Please design the long side of a sewing box's base; each box has two, so 20,000 a year. Measure from the middle of its lower edge.

It meets two end boards, 9 mm thick and 60 mm high, with fingers at heights 0–10, 20–30 and 40–50 mm. The floor is 3 mm plywood, 323 mm long, with its underside at 4 mm. The floor's edges stop 6 mm inside the box's outer faces all round.

Steel sleeves, 4 mm across and knurled, come through from inside with their heads on the inner face. Four carry swinging links, at x = ±81.9 and ±135.9 mm, height 33 mm; they are 15 mm long and must stand 6 mm out. Two carry the handle, at x = 0, heights 15 and 45 mm.

Each link pulls or pushes with up to 120 N. The handle lifts with 75 N a side, and a knock on it puts about 210 N along the board on the upper sleeve. The box lives in heated rooms and must be light.

The sleeves set the thickness: 15 mm long with 6 mm standing out leaves 9 mm of wall. The floor's ends stop 6 mm inside the outer faces, so the board is 323 + 12 = 335 mm long, and it matches the ends' 60 mm height.

Pine keeps it light and is strong enough. The worst sleeve load, 210 N on 4 x 9 mm, averages 5.8 N/mm² along the grain. But the handle bears on 9 mm of sleeve outside the board, so the load acts 4.5 mm out and tries to tilt the sleeve. Pine yields at about 28 N/mm² round a 4 mm pin, and with 9 + 2 x 4.5 = 18 mm the sleeve tilts at 28 x 4 x (√(18² + 9²) - 18) = 238 N, even without the grip of the handle's screw. That is only 13% over the knock, so the wall can't be thinner. A link acts about 3 mm out, where the same sum gives 279 N against its 120 N. The grain runs lengthwise, so the length hardly changes with humidity.

I saw it from planed strip and rout three notches in each end, 9 mm deep and 10.1 mm high, which leaves a glue line round the end boards' fingers. The floor groove is 3.5 mm wide and 3.5 mm deep. The floor enters it by 3 mm, and 5.5 mm of wood stays behind it.

The six seats are drilled in one jig, since the links need matching pitches. They are 3.9 mm, so that the knurled 4 mm sleeves press in tight. Long edges are eased by 0.5 mm for paint.

CAD program (CadQuery, mm):

```python
"""Base side."""

from math import sqrt
import cadquery as cq

LENGTH = 335
TIER = 60
WALL = 9
STACK_GAP = 3
TRAY = (LENGTH - STACK_GAP) / 2
TRAY_X = (TRAY - LENGTH) / 2  # middle of the left stack
NOTCHES = 3
FINGER = TIER / (2 * NOTCHES)
EASE = 0.5  # eased edges
GLUE = 0.1  # glue line
FLOOR_Z = 4
GROOVE_W, GROOVE_DEPTH = 3.5, 3.5  # the floor groove takes plywood that is 0.4 over size
GROOVE_END_R, GROOVE_STOP = 6, 7.5  # it runs out in an arc inside the end walls' fingers
LINK_PITCH = 79
LINK_SPACING = 54
PIVOT_Z = 33  # height of the pivots in each tier
UPPER, LONG, LOWER = -1, 0, 1  # the three links of a face, from the end toward the handle
LINKS_ON = [(LONG, LOWER), (UPPER, LONG, LOWER), (UPPER, LONG)]  # base, middle tray, top tray
RUN = sqrt(LINK_PITCH**2 - TIER**2)  # the middle tray travels two of these, the top tray four
SLEEVE_SEAT = 3.9
HANDLE_SCREW_Z = (15, 45)


def pivot_x(tier, link):
    """The pivots are centred on the middle tray, so its sides are alike and it fits either way round."""
    return TRAY_X + (tier - 1) * RUN + link * LINK_SPACING


def side_pivots(tier, hand=1):
    """One stack's pivots on a side wall, from the wall's middle; hand 1 has the outer end on the left, -1 on the right."""
    return [(hand * (pivot_x(tier, link) - (TRAY_X if tier else 0)), PIVOT_Z) for link in LINKS_ON[tier]]


def base_seats():
    return side_pivots(0, 1) + side_pivots(0, -1) + [(0, z) for z in HANDLE_SCREW_Z]


def notch_heights(is_end):
    return [(2 * k + (1.5 if is_end else 0.5)) * FINGER for k in range(NOTCHES)]


def wall(length, is_end):
    """A finger-jointed, grooved board along x, its outer face at y = 0."""
    board = (
        cq.Workplane("XY")
        .box(length, WALL, TIER, centered=(True, False, False))
        .edges("|X")
        .fillet(EASE)
    )
    # the glued body's corners are sanded round
    body = (
        cq.Workplane("XY")
        .box(length, 2 * WALL, TIER, centered=(True, False, False))
        .edges("|Z")
        .fillet(EASE)
    )
    notches = (
        cq.Workplane("XZ")
        .pushPoints([(x, z) for x in (-length / 2, length / 2) for z in notch_heights(is_end)])
        .rect(2 * WALL, FINGER + GLUE)
        .extrude(-WALL)
    )
    groove = (
        cq.Workplane("XY", origin=(0, WALL - GROOVE_DEPTH + GROOVE_END_R, FLOOR_Z))
        .slot2D(length - 2 * GROOVE_STOP + 2 * GROOVE_END_R, 2 * GROOVE_END_R)
        .extrude(GROOVE_W)
    )
    return board.intersect(body).cut(notches).cut(groove)


length = LENGTH
seats = base_seats()

holes = cq.Workplane("XZ").pushPoints(seats).circle(SLEEVE_SEAT / 2).extrude(-WALL)

result = wall(length, is_end=False).cut(holes)
```
